Needed: the front half of a toy's motor unit, which holds a three-stage planetary gear train and fixes the unit to the chassis. Heights run from the open rear face, along the motor axis.

- A 20.5 mm round plate on the motor closes the train and seats 3.6 mm in. It must be centred before the motor's pinion reaches the planets, 2.7 mm before it is home.
- Three stages follow, 4.1 mm each: three planets per stage on a 6 mm orbit, 12 teeth, module 0.5, 25 degrees, acetal. The carriers are 16.9 mm discs. Everything is loaded from the rear.
- The 7.2 mm output hub turns in the front wall and ends at 20.4 mm.
- At the front face, snap pins enter 8 mm either side of the axis. Their lips catch 3.0 mm behind the face; their collars need a recess 6.2 × 0.8 mm.
- Two 2.2 mm tapping screws come from the rear, 12.4 mm from the axis, reaching 11.8 mm in.
- Output torque is 0.095 N m at stall.
- 100,000 a year.

At stall the last ring takes three quarters of the output torque, 0.071 N m. Over three planets at 9 mm radius that is 2.6 N a tooth, well within moulded plastic. I choose nylon because it runs well, greased, against acetal planets.

One 36-tooth ring serves all three stages, so the train drops in from the rear with each planet in view. The ring's tips leave about 17.1 mm, and the 16.9 mm carriers pass. Half a degree of draft releases the core, with the truest teeth at the last stage, which bears most. The teeth start pointed, so planets find their gaps.

A 20.6 mm pilot bore, 3.6 mm deep, catches the motor's plate before the pinion meets the planets. The hub runs in a 7.4 mm bore, 4.5 mm long.

Four pin holes stand on the grid, so the housing can also be pinned at quarter turns. Slots open to the sides give the pins' lips room, and side cores form them. The screw ears stand between the pin holes.

CAD program (build123d, mm):

```python
"""Gear housing. Ring gear of all three stages, so that each planet goes into mesh in view; output bearing, and four pin holes on the grid.
z runs along the motor axis toward the front face; the open rear face lies at z = 3.5."""

import math
from build123d import *

UNIT = 8
GAP = 0.1  # each piece stands this far inside its place on the grid
HOLE_D = 4.9
RECESS_D, RECESS = 6.2, 0.8
LIP_D = 5.2
LEAD_IN = 0.3
DRAFT, ROUND_DRAFT = 0.6, 1
SCREW_PILOT = 1.75
SCREW_CLEAR = 2.4
PAD_T = UNIT / 2 - GAP - RECESS
MOTOR_R, MOTOR_END = 12, 3 * UNIT - GAP
MOTOR_ROLL = -45  # the screw ears stand between the pin holes
EAR_R, EAR_D, EAR_END = 12.4, 5, 19.2
CAN_BOSS_H = 1.6
CAN_FRONT = 5.5
FINE_MODULE = 0.5
FINE_ANGLE = 25
RING_TEETH = 36
FINE_THINNER, POINT_THINNER, TOOTH_LEAD, RING_DRAFT = 0.06, 0.5, 0.35, 0.11
PLANET_FACE = 2.7
CARRIER_T = 1.1
CARRIER_D = 16.9
END_PLAY = 0.1
RUN_PLAY = 0.2
STAGE = PLANET_FACE + CARRIER_T + 3 * END_PLAY
STAGES = [CAN_FRONT + CAN_BOSS_H + k * STAGE for k in range(3)]
PILOT_R = 10.3
PILOT_L = 3.6
HOUSING_FROM = STAGES[0] - PILOT_L
THREAD_FROM, THREAD_TO = 8.5, 16.5
OUTPUT_D = 7.2
UP = Align.CENTER, Align.CENTER, Align.MIN
DOWN = Align.CENTER, Align.CENTER, Align.MAX


def polar(radius, degrees):
    return radius * math.cos(math.radians(degrees)), radius * math.sin(math.radians(degrees))


def toothed(teeth, module, angle=20, thinner=0.1, addendum=0.9, dedendum=1.2):
    """Involute outline with the middle of a tooth gap on +x."""
    pitch = module * teeth / 2
    base, tip, root = pitch * math.cos(math.radians(angle)), pitch + addendum * module, pitch - dedendum * module
    start = max(base, root)

    def half(radius):
        involute = [math.tan(a) - a for a in (math.radians(angle), math.acos(min(1, base / radius)))]
        return 90 / teeth + math.degrees(involute[0] - involute[1] - thinner / 2 / pitch)

    with BuildSketch() as outline:
        with BuildLine():
            for k in range(teeth):
                middle, following = (k + 0.5) * 360 / teeth, (k + 1.5) * 360 / teeth
                for side in (-1, 1):
                    ThreePointArc(*[polar(r, middle + side * half(r)) for r in (start, pitch if start < pitch < tip else (start + tip) / 2, tip)])
                    if start > root:
                        Line(*[polar(r, middle + side * half(r)) for r in (root, start)])
                Line(polar(tip, middle - half(tip)), polar(tip, middle + half(tip)))
                Line(polar(root, middle + half(root)), polar(root, following - half(root)))
        make_face()
    return outline.sketch


def ring_room(wider, addendum, dedendum):
    return toothed(RING_TEETH, FINE_MODULE, FINE_ANGLE, -wider, addendum, dedendum).rotate(Axis.Z, 180 / RING_TEETH)


RING_ROOM = ring_room(FINE_THINNER / 2, 1.15, 0.85)  # at the last stage, which bears most
RING_MOUTH = ring_room(FINE_THINNER / 2 + 2.2 * RING_DRAFT, 1.15 + RING_DRAFT / FINE_MODULE, 0.85 - RING_DRAFT / FINE_MODULE)  # half a degree of draft
RING_POINTS = ring_room(POINT_THINNER, 1.4, 0)


def post(diameter, height, taper=DRAFT):
    """A round boss or core from z = 0 up, with draft."""
    with BuildPart() as part:
        with BuildSketch():
            Circle(diameter / 2)
        extrude(amount=height, taper=taper)
    return part.part


EARS = [(0, -EAR_R), (0, EAR_R)]
MOTOR_PINS = [polar(UNIT, -MOTOR_ROLL + 90 * k) for k in range(4)]


def lip_windows(side):
    """Room for the lips of two pins, open to one side."""
    with BuildSketch(Plane.XY.offset(MOTOR_END + GAP - PAD_T)) as windows:
        with Locations(*[(x + side * UNIT / 2, y) for x, y in MOTOR_PINS if x * side > 0]):
            SlotCenterToCenter(UNIT, LIP_D + GAP)
    return windows.sketch


teeth_end = STAGES[2] + STAGE - CARRIER_T / 2
points, mouth, ring = Pos(0, 0, STAGES[0]) * RING_POINTS, Pos(0, 0, STAGES[0] + TOOTH_LEAD) * RING_MOUTH, Pos(0, 0, teeth_end) * RING_ROOM
with BuildPart() as part:
    with Locations((0, 0, HOUSING_FROM)):
        add(post(2 * MOTOR_R, MOTOR_END - HOUSING_FROM))
        fillet(part.faces().sort_by(Axis.Z)[-1].edges(), LEAD_IN)
        with BuildSketch(Plane.XY.offset(HOUSING_FROM)):
            SlotCenterToCenter(2 * EAR_R, EAR_D, rotation=90)
        extrude(amount=EAR_END - HOUSING_FROM, taper=1.5 * ROUND_DRAFT)
    with Locations((0, 0, HOUSING_FROM)):
        Cone(PILOT_R + 0.7 * GAP, PILOT_R, PILOT_L, align=UP, mode=Mode.SUBTRACT)
        Cone(PILOT_R + LEAD_IN, PILOT_R, LEAD_IN, align=UP, mode=Mode.SUBTRACT)
    with Locations((0, 0, teeth_end)):
        Cone(CARRIER_D / 2 + 1.2 * GAP, CARRIER_D / 2 + GAP, CARRIER_T / 2, align=UP, mode=Mode.SUBTRACT)
    loft([points, mouth, ring], ruled=True, mode=Mode.SUBTRACT)
    with Locations(*[(x, y, HOUSING_FROM) for x, y in EARS]):
        Cone(SCREW_CLEAR / 2, SCREW_CLEAR / 2 - GAP / 2, THREAD_FROM - HOUSING_FROM, align=UP, mode=Mode.SUBTRACT)
        Cylinder(SCREW_PILOT / 2, THREAD_TO - HOUSING_FROM, align=UP, mode=Mode.SUBTRACT)
    Cylinder((OUTPUT_D + RUN_PLAY) / 2, MOTOR_END, align=UP, mode=Mode.SUBTRACT)
    with Locations(*[(x, y, MOTOR_END) for x, y in MOTOR_PINS]):
        Cylinder(HOLE_D / 2, PAD_T, align=DOWN, mode=Mode.SUBTRACT)
        Cylinder(RECESS_D / 2, RECESS, align=DOWN, mode=Mode.SUBTRACT)
    for side in (-1, 1):
        extrude(lip_windows(side), -RECESS, mode=Mode.SUBTRACT)

result = part.part
```
